Left wall of the hull of a tracked carrier, 1,000 kg laden. x runs rearward from the machine's middle, z up from the ground.

- Folded floor, which meets the wall's inside. Its outer faces: front x -590; underside z 100 back to x 295; up to z 240; back to x 488; down at 45° to z 200; on to x 574, where the rear frame butts.
- Top edge at z 415, under the deck's gasket.
- Track unit, bolted flat outside with M12: x -195 ±48 and 220 ±48 at z 202 ±30; x -490, -260, -30 and 200 at z 140. It passes on half the weight, which acts at the track's middle, 102 mm outboard of the wall.
- Two cross tubes inside, 60 wide, 40 high, 3 mm thick, at x -195 and 220, z 202. Each ends in a flange 124 long, 88 high and 5 thick, which is welded to the wall and shares its four M12 holes there.
- Grille at x -510, z 325: opening 112 wide, 90 high, M4 on a 105 mm square.
- Rating plate: M3 at x 479 and 565, z 355.

Rain and mud. 150 a year.

Everything that meets this wall is flat, so it can be a flat sheet: 3 mm S235, laser-cut, welded into the hull and powder-coated with it. The outline follows the folded floor but stands 4 mm outside it at the front, bottom and bulkhead, and about 3 mm at the step and slope. That ledge gives the outside fillet weld a place to lie. Along the tail it is flush.

Half of 1,000 kg is 4,900 N. Over twelve bolts that is 410 N each, and on 12 x 3 mm of hole wall only 11 MPa, even if the joint slipped. The load also acts 102 mm outboard, which makes 500 N m. That is too much for the sheet alone, so it is clamped between the track unit and the two flanges, and the cross tubes take the moment: 250 N m each, on a section modulus of 6,700 mm³, is 37 MPa. The holes are 13.5 mm, so the track unit can be lined up. The grille's opening and its 4.5 mm holes come in the same cut; the two M3 holes are tapped afterwards.

The two bottom corners are rounded by 10 mm. Both faces' outer edges are broken by 0.25 mm for hands and paint.

The part in CadQuery (millimetres):

```python
"""Hull side, drawn flat: x runs rearward, y is the height above the ground, and the outer face is at z = 3."""

import cadquery as cq

BOTH = (-1, 1)
CLEAR = {3: 3.4, 4: 4.5, 5: 5.5, 6: 6.6, 8: 9, 10: 11, 12: 13.5, 16: 17.5, 20: 22}  # ISO 273 clearance holes
EDGE_BREAK = 0.25  # on cut edges that a hand or a seal meets; drawn where no chamfer mill cuts it
WHEEL_PITCH, FIRST_WHEEL_X = 230, -490
WHEEL_XS = [FIRST_WHEEL_X + k * WHEEL_PITCH for k in range(4)]
BEAM_Z = 202
OUTRIGGER_XS = (-430, -195, -30, 220)
CROSS_XS = OUTRIGGER_XS[1::2]  # there a cross tube runs through the hull
HANGER_BOLT_Z = 140
FLANGE_Z = BEAM_Z
FLANGE_BOLTS = (96, 60)
SHEET = 3
HULL_X0 = -594
HULL_X1 = 574
HULL_TOP = 415
WELD_LAND = 4
FLOOR_Z, BULKHEAD_X, STEP_Z, STEP_X, TAIL_Z = 100, 295, 240, 488, 200  # undersides
TAIL_X = STEP_X + STEP_Z - TAIL_Z
VENT_X = -510
VENT_Z = 325
VENT_SCREWS = 105
VENT_CUT = (112, 90)
RATING_X = 522
RATING_Z = 355
RATING_SCREWS = 86


def corners_of(width, height, at=(0, 0)):
    return [(at[0] + i * width / 2, at[1] + j * height / 2) for i in BOTH for j in BOTH]


def plate(*points):
    """A polygon of sheet; a third number rounds that corner."""
    body = cq.Workplane("XY").polyline([p[:2] for p in points]).close().extrude(SHEET)
    for x, y, radius in (p for p in points if len(p) > 2):
        body = body.edges(cq.selectors.NearestToPointSelector((x, y, SHEET / 2))).fillet(radius)
    return body


FLANGE_HOLES = [spot for x in CROSS_XS for spot in corners_of(*FLANGE_BOLTS, (x, FLANGE_Z))]
HANGER_HOLES = [(x, HANGER_BOLT_Z) for x in WHEEL_XS]
FRAME_BOLTS = FLANGE_HOLES + HANGER_HOLES
VENT_HOLES = corners_of(VENT_SCREWS, VENT_SCREWS, (VENT_X, VENT_Z))
RATING_HOLES = [(RATING_X + way * RATING_SCREWS / 2, RATING_Z) for way in BOTH]

land = WELD_LAND - 1
side = plate(
    (HULL_X0, HULL_TOP),
    (HULL_X0, FLOOR_Z - WELD_LAND, 10),
    (BULKHEAD_X + WELD_LAND, FLOOR_Z - WELD_LAND, 10),
    (BULKHEAD_X + WELD_LAND, STEP_Z - land, 3),
    (STEP_X - 1, STEP_Z - land, 10),
    (TAIL_X - land - 1, TAIL_Z, 10),
    (HULL_X1, TAIL_Z),
    (HULL_X1, HULL_TOP),
)
side = side.faces("|Z").edges().chamfer(EDGE_BREAK)

vent = cq.Workplane("XY").center(VENT_X, VENT_Z).rect(*VENT_CUT).extrude(SHEET).edges("|Z").fillet(2)
side = (
    side.cut(vent)
    .copyWorkplane(cq.Workplane("XY", origin=(0, 0, SHEET)))
    .pushPoints(VENT_HOLES)
    .hole(CLEAR[4])
    .pushPoints(FRAME_BOLTS)
    .hole(CLEAR[12])
    .pushPoints(RATING_HOLES)
    .hole(3)
)

result = side
```
